- Job: one of three small wheels in a vial gripper. Each turns one cranked finger through 115°, and sets where the finger stops, open and closed.
- Datum: z from the underside of the gripper's cup; angles from the direction in which the finger cranks. Closed, this points to the gripper's centre. The finger opens counterclockwise, seen from above, and angles count the same way.
- Central wheel: module 0.5, 21 teeth, 20° pressure angle, 10 mm from the planet's axis, teeth from z 2.2 to 7.4. Above them it has a boss 11.8 mm across.
- Finger: 2.5 mm wire on the planet's axis, with a flat 0.85 mm from the axis on the crank's side, from z 2.2 up.
- Cup floor: top at z 2. A groove round the planet's axis, radius 2.35 to 4.2 mm and 1.2 mm deep, spans 145° with its middle pointing away from the gripper's centre.
- Cover: underside at z 9.5.
- Torque: 0.1 N m at most, all of it on one planet if that one meets its stop first.
- Runs dry, indoors. 6,000 a year.

At 10 mm centres a 21-tooth wheel of module 0.5 needs a partner with 19 teeth. PA6 runs dry, and moulding makes teeth, hub and stop in one piece.

The teeth are 4.8 mm wide. With the whole torque on one planet they carry 0.1 / 0.00475 = 21 N, or about 28 MPa at the root. Above z 7 the wheel shrinks to a 6 mm hub, since full teeth would hit the central wheel's boss. The hub ends 0.2 mm under the cover.

A lug under the wheel runs in the cup's groove. It spans 30°, so the 145° groove leaves exactly the 115° asked for. Its middle stands at 122.5° from the crank, which puts it against one end when the finger is closed. At the stop it takes 0.1 / 0.00325 = 31 N, or about 13 MPa in shear.

The D-shaped bore is 0.05 mm larger than the wire. Its flat drives the finger and sets its angle, and the gap takes glue.

The model, in build123d:

```python
"""Planet."""

from math import acos, atan2, cos, degrees, pi, radians, sin, sqrt, tan
from build123d import *

PLAY = 0.2
GRIP_RANGE = (0, 115)
BOND = 0.05  # the gap for retaining compound or glue
GRIP_MODULE = 0.5
PLANET_TEETH = 19
FINGER_WIRE = 2.5
FINGER_FLAT = 0.85
CUP_TOP = 9.5
CUT = Mode.SUBTRACT
UP = (0, 0, 1)


def spot(along, u, v, w):
    """A point w along an axis; u and v are the other two coordinates, in the order x, y, z."""
    return Vector(*{"X": (w, u, v), "Y": (u, w, v), "Z": (u, v, w)}[along])


def polar(r, angle, centre=(0, 0)):
    return (centre[0] + r * cos(radians(angle)), centre[1] + r * sin(radians(angle)))


def outline(corners, along="Z", level=0, inset=0):
    """A closed wire through corners (u, v) or (u, v, radius), drawn inset further in."""
    points = [Vector(c[0], c[1]) for c in corners]
    hand = 1 if sum(a.cross(b).Z for a, b in zip(points, points[1:] + points[:1])) > 0 else -1
    runs = []
    for k, corner in enumerate(corners):
        a, b = (points[k] - points[k - 1]).normalized(), (points[(k + 1) % len(points)] - points[k]).normalized()
        turn = atan2(a.cross(b).Z, a.dot(b))
        tip = points[k] + Vector(-a.Y - b.Y, a.X + b.X) * (hand * inset / (1 + a.dot(b)))
        r = corner[2] if len(corner) > 2 else 0
        r = r and max(r - inset * (1 if turn * hand > 0 else -1), 0.2)
        reach = r * tan(abs(turn) / 2)
        run = [tip - a * reach, tip + (b - a).normalized() * (r / cos(turn / 2) - r), tip + b * reach] if r else [tip]
        runs.append([spot(along, p.X, p.Y, level) for p in run])
    edges = []
    for run, after in zip(runs, runs[1:] + runs[:1]):
        if len(run) == 3:
            edges.append(Edge.make_three_point_arc(*run))
        if (run[-1] - after[0]).length > 1e-6:
            edges.append(Edge.make_line(run[-1], after[0]))
    return Wire(edges)


def posts(at, d, span, along="Z", draft=0, mode=Mode.ADD):
    """A pattern of round posts or holes, d across where they start."""
    height, way = abs(span[1] - span[0]), spot(along, 0, 0, span[1] - span[0])
    planes = [Plane(spot(along, u, v, span[0]), z_dir=way) for u, v in at]
    add([Solid.make_cone(d / 2, d / 2 - height * tan(radians(draft)), height, p) if draft else Solid.make_cylinder(d / 2, height, p) for p in planes], mode=mode)


MIDDLE = [(0, 0)]


def sectors(profile, angle, at, mode=Mode.ADD):
    """Revolves a profile of (radius, z) through an angle, once at each (centre, direction of its middle)."""
    arc = Solid.revolve(Face(outline(profile, "Y")), angle, Axis.Z)
    add([Location((*centre, 0), (0, 0, middle - angle / 2)) * arc for centre, middle in at], mode=mode)


def ring(inner, outer, z):
    return [(inner / 2, z[0]), (outer / 2, z[0]), (outer / 2, z[1]), (inner / 2, z[1])]


def gear_face(module, teeth, backlash, level):
    """A 20 degree involute wheel with a tooth on +x."""
    pitch = module * teeth / 2
    base, tip, root = pitch * cos(radians(20)), pitch + module, pitch - 1.25 * module
    involute = lambda r: sqrt(max(r * r / base / base - 1, 0)) - acos(min(base / r, 1))
    half = lambda r: degrees((pi * module / 2 - backlash) / 2 / pitch + involute(pitch) - involute(r))
    start, edges = max(base, root), []
    for k in range(teeth):
        at = lambda r, side, step=0: Vector(*polar(r, 360 * (k + step) / teeth + side * half(r)), level)
        for side in (-1, 1):
            edges.append(Edge.make_three_point_arc(at(start, side), at((start + tip) / 2, side), at(tip, side)))
            if root < start:
                edges.append(Edge.make_line(at(root, side), at(start, side)))
        edges += [Edge.make_three_point_arc(at(tip, -1), at(tip, 0), at(tip, 1)), Edge.make_line(at(root, 1), at(root, -1, 1))]
    return Face(Wire(edges))


def gear(module, teeth, span, backlash=0.08):
    extrude(gear_face(module, teeth, backlash, span[0]), span[1] - span[0], dir=UP)


def d_bore(d, flat, span):
    """A bore with a flat toward +x."""
    half = sqrt(d * d / 4 - flat * flat)
    a, b = Vector(flat, half, span[0]), Vector(flat, -half, span[0])
    extrude(Face(Wire([Edge.make_three_point_arc(a, (-d / 2, 0, span[0]), b), Edge.make_line(b, a)])), span[1] - span[0], dir=UP, mode=CUT)


LUG_R = (2.55, 4)
LUG_ANGLE = 30

with BuildPart() as planet:
    gear(GRIP_MODULE, PLANET_TEETH, (2.2, 7))
    posts(MIDDLE, 6, (7, CUP_TOP - PLAY))
    sectors(ring(2 * LUG_R[0], 2 * LUG_R[1] - 0.1, (1, 2.2)), LUG_ANGLE, [((0, 0), 180 - GRIP_RANGE[1] / 2)])
    d_bore(FINGER_WIRE + BOND, FINGER_FLAT + BOND / 2, (0, CUP_TOP))

result = planet.part
```
